The rear half of an actuator's oil reservoir is also what carries its motor. Please design the tube.

It joins a motor adapter at the rear, our datum, to a manifold block whose shoulder is 232 mm ahead. Each has a spigot 92.94 mm across and 12 mm long, with a 3 mm O-ring. A pump inside reaches 43.3 mm from the axis. The oil is at 0.35 bar at most; motor and adapter hang about 15 kg on the rear end.

Eight clamping lugs, 19 mm round, get welded along the outside with their centres 60.3 mm from the axis. Three fittings with 15.8 mm spigots are welded in as well: on top at 82 and 152 mm, and at 148 mm, 65 degrees round from the top, to the right as seen from the rear. 300 a year.

Pressure hardly matters here: 0.035 MPa x 92 / (2 x 4.3) is under 0.4 MPa in the wall. Welding and stiffness decide. S235 tube welds well and is stocked at 101.6 mm with a 5 mm wall.

The outside is 101.6 mm, because 50.8 + 9.5 = 60.3 mm puts each lug right against the tube. The inside is drawn at 92 mm, which clears the pump by 2.7 mm; the stock tube's 91.6 mm still clears it by 2.5 mm, and can stay as it comes.

Eight welded lugs and three fittings will pull the ends out of round. So both sealing seats are bored after welding, to 93 mm and 14 mm deep. That leaves 0.06 mm of play on the spigots and 2 mm beyond their ends, so the shoulders meet first. Each mouth has a smooth lead-in for the O-ring, 3 mm long at 20 degrees to the axis and 95.2 mm across at the mouth. A plain 1 mm chamfer would stand at 45 degrees, where a ring wants 15 to 20, and might shave it.

The three side holes are 16 mm, just enough for the fittings to drop in and locate themselves. The outer edges are broken by 0.4 mm for the fitter's hands.

The part in FreeCAD (millimetres):

```python
"""Pump tube. Its axis is z, from the rear end at z = 0, and +y is up.

The stations that end in _X count from the actuator's trunnion, 435 mm ahead of the rear end.
"""

import math
import FreeCAD as App
import Part
from FreeCAD import Vector

EDGE_BREAK = 0.4  # on the outer edges, where a hand meets them


def polar(radius, angle):
    return radius * math.cos(math.radians(angle)), radius * math.sin(math.radians(angle))


def radial(angle, radius, z, d, depth):
    """A hole that points at the axis of a round piece."""
    at = Vector(*polar(radius + 1, angle), z)
    way = Vector(*polar(-1, angle), 0)
    return Part.makeCylinder(d / 2, depth + 1, at, way)


def section(outside, bore):
    """Half the section of a round piece, to revolve about z."""
    points = [Vector(d / 2, 0, z) for d, z in outside + bore[::-1]]
    return Part.Face(Part.makePolygon(points + points[:1]))


PUMP_TUBE_X = -435
PUMP_BLOCK_X = -203
TUBE_OD, TUBE_ID, TUBE_SEAT, TUBE_SEAT_L = 101.6, 92, 93, 14
RING_LEAD_L, RING_LEAD_ANGLE = 3, 20  # each O-ring enters its seat over a cone, at this angle to the axis
RING_LEAD = 2 * RING_LEAD_L * math.tan(math.radians(RING_LEAD_ANGLE))  # what the cone adds to the seat's diameter at the mouth
BOSS_HOLE = 16
FILL_X, EYE_X, LEVEL_X, LEVEL_ANGLE = -353, -283, -287, 155  # the level plug leaves 0.6 l of air over the oil, in both halves of the reservoir together
PUMP_TUBE_L = PUMP_BLOCK_X - PUMP_TUBE_X
PUMP_TUBE_HOLES = [radial(a, TUBE_OD / 2, x - PUMP_TUBE_X, BOSS_HOLE, 8) for x, a in ((FILL_X, 90), (LEVEL_X, LEVEL_ANGLE), (EYE_X, 90))]


def tube_bore(length):
    rear = [(TUBE_SEAT + RING_LEAD, 0), (TUBE_SEAT, RING_LEAD_L), (TUBE_SEAT, TUBE_SEAT_L), (TUBE_ID, TUBE_SEAT_L)]
    return rear + [(d, length - z) for d, z in rear[::-1]]


def tube_outside(length):
    return [
        (TUBE_OD - 2 * EDGE_BREAK, 0),
        (TUBE_OD, EDGE_BREAK),
        (TUBE_OD, length - EDGE_BREAK),
        (TUBE_OD - 2 * EDGE_BREAK, length),
    ]


tube = section(tube_outside(PUMP_TUBE_L), tube_bore(PUMP_TUBE_L)).revolve(Vector(0, 0, 0), Vector(0, 0, 1), 360)
for hole in PUMP_TUBE_HOLES:
    tube = tube.cut(hole)

result = tube
Part.show(result)
```
